- Carries motor and limit switches in a linear actuator; 5,000 a year.
- Datum: gear case's front face, z rearward; x, y from body centre.
- Gear case: M3 screws at (0, ±12), pegs 3 mm across and 1.3 high at (-6, ±10.5).
- Motor: axis (-12, 0), can 27.7 across, boss 10, two M2.5 screws 16 apart along x.
- Housing: 52.4 x 31.4 inside, to be centred. Wires pass at the corners of the -x side.
- Tie screws: 3.5 across at (5.3, ±13.5).
- Drive nut: flat side at x 5, sliding along z.
- Switch necks, 4 across, pass toward the nut at y 0, z -68.7 and -43.8. Their board goes in 3.5 too far forward and slides back.
- Board standoffs, 4.2 across: z -60.5 and -54.
- Front cap, z -72: two tapered slots, 2.8 x 6.3 and 2.3 deep, centred on x 3.15, y ±4.5.

Motor and switches need a common, accurate base, and only about 3 mm is free between motor can and nut. A stamped angle of 1.5 mm galvanised steel does both jobs. A progressive die punches it, bends it and coins it square.

The foot lies on the gear case, located by two pegs and held by two screws. It is 31 mm high and reaches to x -26, which leaves 0.2 mm to the housing on three sides and helps to centre it. Rounded notches at two corners let the wires through, and it ends at x 3.2, short of the tie screws.

The leg is 14 mm wide, with its face at x 3.9. That leaves 1.1 mm to the nut and fences the motor off from it. A long leg would swing with any error in the bend, so its end is held too: the open fork for the front switch leaves two prongs, which enter the cap's slots by 2 mm. Their outer corners are rounded to find the way in. The rear switch gets a slot long enough for the board's 3.5 mm slide. Small reliefs stop the bend from tearing.

CAD program (OpenSCAD, mm):

```openscad
/*
Carrier plate. An angle: its long leg carries the switches, and fences motor and wires off from the nut

Drawn with z = 0 on the foot's front face, 1.5 in front of the gear case's.
Names in _X are places along z from the gear case's front face, names in _Y places along x.
*/

$fn = 96;
eps = 0.01;

WIDTH = 56;
HEIGHT = 35;
TUBE_L = 72;
SPIGOT = 2;
SCREW_AT = [15, 0];
MOTOR_AT = [-12, 0];
CAP_X = -TUBE_L;  // inner face of the front cap
PLATE_SCREW_AT = [[0, 12], [0, -12]];
M3_HOLE = 3.4;
PEG_AT = [[-6, 10.5], [-6, -10.5]];
PEG_D = 3;
POCKET_H = 2.3;
MOTOR_BOSS = 10;
MOTOR_PITCH = 16;
MOTOR_SCREW_AT = [for (side = [1, -1]) [MOTOR_AT[0] + side * MOTOR_PITCH / 2, 0]];
SHEET_T = 1.5;
WIRE_NOTCH = 8.5;
MOTOR_SCREW_HOLE = 2.8;
EAR_END = 3.2;
BEND_R = 1.2;
// the plate's long leg: its face toward the nut, its width and its end
BRIDGE_Y = 3.9;
BRIDGE_W = 14;
BRIDGE_X = -74;
PRONG_R = 1.5;  // rounds the prongs' outer corners
HEEL = BRIDGE_Y - SHEET_T - BEND_R;  // where the bend starts
STROKE = 25;  // from one switch point to the other
// on until the motor has stopped, and from there to the buffer
COAST = 0.7;
SPARE = 0.8;
TRAVEL = STROKE + 2 * COAST;
BUFFER_T = 2;
NUT_W = 20;
NUT_X = CAP_X - POCKET_H + BUFFER_T + SPARE + TRAVEL;  // front face, with the rod in
// on the nut's front edge; it works both switches
RAMP_H = 2.5;
RAMP_ANGLE = 30;
RAMP_SLOPE = tan(RAMP_ANGLE);
NECK_D = 4;
PLUNGER_D = 2.2;
PLUNGER_FREE = 13;
PLUNGER_TRIP = 0.8;
PLUNGER_RESET = 0.7;
STANDOFF_D = 4.2;
STANDOFF_L = 10;
BOARD_SCREW_X = [-60.5, -54];
BOARD_SLIDE = 3.5;
SWITCH_Y = BRIDGE_Y - STANDOFF_L;
TOUCH_Y = SWITCH_Y + PLUNGER_FREE + PLUNGER_D / 2 * (1 / cos(RAMP_ANGLE) - 1);  // of the ramp as it meets a plunger's round tip
TOUCH_X = NUT_X - COAST + (SCREW_AT[0] - NUT_W / 2 + RAMP_H - TOUCH_Y) / RAMP_SLOPE;
// the nut presses the first at the outer end, and lets the second go at the inner end
SWITCH_X = [
    TOUCH_X - STROKE + PLUNGER_TRIP / RAMP_SLOPE,
    TOUCH_X + PLUNGER_RESET / RAMP_SLOPE
];

module holes(places, d) {
    for (at = places)
        translate(at) circle(d = d);
}

// Lies on the gear case, holds the motor and centres the housing
module carrier_foot() {
    back = SPIGOT - WIDTH / 2;
    linear_extrude(SHEET_T)
        difference() {
            translate([back, -HEIGHT / 2 + SPIGOT])
                square([EAR_END - back, HEIGHT - 2 * SPIGOT]);
            holes([for (side = [1, -1]) [back, side * (HEIGHT / 2 - SPIGOT)]], 2 * WIRE_NOTCH);
            // room and reliefs for the bend
            translate([HEEL, -BRIDGE_W / 2 - SHEET_T])
                square([WIDTH, BRIDGE_W + 2 * SHEET_T]);
            holes([for (side = [1, -1]) [HEEL, side * (BRIDGE_W + SHEET_T) / 2]], SHEET_T);
            holes([MOTOR_AT], MOTOR_BOSS + 0.1);
            holes(MOTOR_SCREW_AT, MOTOR_SCREW_HOLE);
            holes(PLATE_SCREW_AT, M3_HOLE);
            holes(PEG_AT, PEG_D + 0.1);
        }
}

// Quarter turn from the foot to the long leg
module bend() {
    steps = $fn / 4;
    function at(r, i) = [HEEL + r * sin(90 * i / steps), -BEND_R + r * cos(90 * i / steps)];

    rotate([90, 0, 0])
        linear_extrude(BRIDGE_W, center = true)
            polygon(concat(
                // both ends reach eps into the legs
                [[HEEL - eps, 0], [HEEL - eps, SHEET_T]],
                [for (i = [0 : steps]) at(BEND_R + SHEET_T, i)],
                [[BRIDGE_Y, -BEND_R - eps], [BRIDGE_Y - SHEET_T, -BEND_R - eps]],
                [for (i = [steps : -1 : 0]) at(BEND_R, i)]
            ));
}

// From the bend to the two prongs; a fork and a slot pass the switches' necks
module switch_bridge() {
    slides = [BRIDGE_W, BOARD_SLIDE];
    straight = -SHEET_T - BEND_R - BRIDGE_X - PRONG_R;

    translate([BRIDGE_Y, 0, SHEET_T])
        rotate([0, -90, 0])
            linear_extrude(SHEET_T)
                difference() {
                    hull() {
                        translate([BRIDGE_X + PRONG_R, -BRIDGE_W / 2])
                            square([straight, BRIDGE_W]);
                        for (side = [1, -1])
                            translate([BRIDGE_X + PRONG_R, side * (BRIDGE_W / 2 - PRONG_R)])
                                circle(PRONG_R);
                    }
                    for (i = [0, 1])
                        hull()
                            holes([[SWITCH_X[i], 0], [SWITCH_X[i] - slides[i], 0]], NECK_D + 0.4);
                    holes([for (x = BOARD_SCREW_X) [x, 0]], STANDOFF_D);
                }
}

union() {
    carrier_foot();
    bend();
    switch_bridge();
}
```
